Two clamps in each machine grip a wick of 1 to 3 mm between pads. When a new wick is threaded from above, its end comes loose out of the pads and has to be gathered again. That is this part's job. 20 a year, one design for both clamps.

Heights run up from the clamp's lower face, on the wick's axis.

- Seat: an 11 mm reamed bore, 13 mm deep, with a recess at the mouth 13.25 mm wide and 1.5 mm deep. Nothing should stand out below.
- The moving jaw, 12 mm round, crosses above; its underside is at 10 mm.
- The wick's way through the machine is 4 mm.
- Under one of the two clamps, a guide tube of 5 mm outside and 4 mm inside must hang from this part. It lifts less than 1 N.

The wick slides through dry, always downward, all day.

The jaw's underside limits the height: at 9.5 mm the funnel stands 0.5 mm below it, so a loose wick end has almost no gap to escape into.

Brass turns quickly to a smooth cone, and wick slides on it without lubricant. Seat, cone and bore are cut in one chucking, then the socket from the other end.

The cone opens to 9.6 mm at the top, nearly the full width of the 11.04 mm body, and leads into a 4 mm bore. The body is a press fit in its seat. A rim 13 mm across and 1.5 mm thick stops it at the right height and lies flush in the recess.

From below, a 5.05 mm socket, 6 mm deep, takes the guide tube up to a shoulder, with room for adhesive. There the tube's 4 mm bore meets the funnel's without a step. Where no tube hangs, the socket does no harm, because the way only widens downward.

The model, in CadQuery:

```python
"""Funnel. Gathers the wick under the jaw. Under the feed clamp, the feed tube is bonded in it up to the shoulder."""

import cadquery as cq

SMALL_EDGE = 0.3
WICK_WAY, FUNNEL_D = 4, 9.6
SOCKET_D = 11
PRESS = 0.04
FUNNEL_L, FUNNEL_RIM_D, FUNNEL_RIM_T, FUNNEL_SOCKET = 9.5, 13, 1.5, 6
BOND_HOLE = 5.05

funnel = (
    cq.Workplane("XY")
    .circle(FUNNEL_RIM_D / 2)
    .extrude(FUNNEL_RIM_T)
    .union(cq.Workplane("XY").circle((SOCKET_D + PRESS) / 2).extrude(FUNNEL_L))
    .faces(">Z")
    .edges()
    .chamfer(SMALL_EDGE)
)

# wick
funnel = (
    funnel.faces(">Z")
    .workplane(origin=(0, 0, FUNNEL_L))
    .cskHole(WICK_WAY, FUNNEL_D, 90)
)

# feed tube
funnel = (
    funnel.faces("<Z")
    .workplane(origin=(0, 0, 0))
    .cskHole(BOND_HOLE, BOND_HOLE + 2 * SMALL_EDGE, 90, depth=FUNNEL_SOCKET)
)

result = funnel
```
